A glass sipper, 3 mm in diameter and 160 mm long, moves up and down through the foot of a sampling head. It is clamped only at its upper part and needs steadying at the foot.

- The foot is 4 mm thick, with a 6 mm bore on the sipper's axis. A small screw hole enters that bore from the side, at half thickness.
- With the sipper raised, its tip is 6 mm below the foot's underside. The guide must not reach that far down, or drops from the tip would wet it.
- Stroke 110 mm at 60 mm/s, dry, many times a day.
- The sipper is wet with acid and must not be scratched or contaminated.
- 150 a year.

Glass, acid and dry sliding together settle the material: PTFE is inert, slippery and softer than the sipper. The part is round, so it is turned from rod in one chucking, which keeps bore and stem concentric.

The bore is 3.3 mm, leaving 0.15 mm all round. That steadies the tip without gripping a slightly bent glass.

The stem is 5.96 mm, a slip fit in the 6 mm bore, and 3.8 mm long, so it ends 0.2 mm below the foot's upper face and the slide above can't strike it. The side screw can press on it. A collar of 8 mm stops against the underside.

The collar is 5 mm high, which leaves the raised tip 1 mm free below it. Chamfers of 0.4 mm ease the stem into the foot and break the collar's lower edge.

The part in OpenSCAD (millimetres):

```openscad
// Drip guide.

$fn = 96;

GUIDE_D = 8;
GUIDE_H = 5;
GUIDE_STEM = [5.96, 3.8];
GUIDE_BORE = 3.3;
EDGE = 0.4;

hole = GUIDE_BORE / 2;
rim = GUIDE_D / 2;
stem = GUIDE_STEM[0] / 2;
top = GUIDE_STEM[1];

// A profile of (radius, z) revolved about z.
rotate_extrude()
    polygon([
        [hole, -GUIDE_H],
        [rim - EDGE, -GUIDE_H],
        [rim, EDGE - GUIDE_H],
        [rim, 0],
        [stem, 0],
        [stem, top - EDGE],
        [stem - EDGE, top],
        [hole, top]
    ]);
```
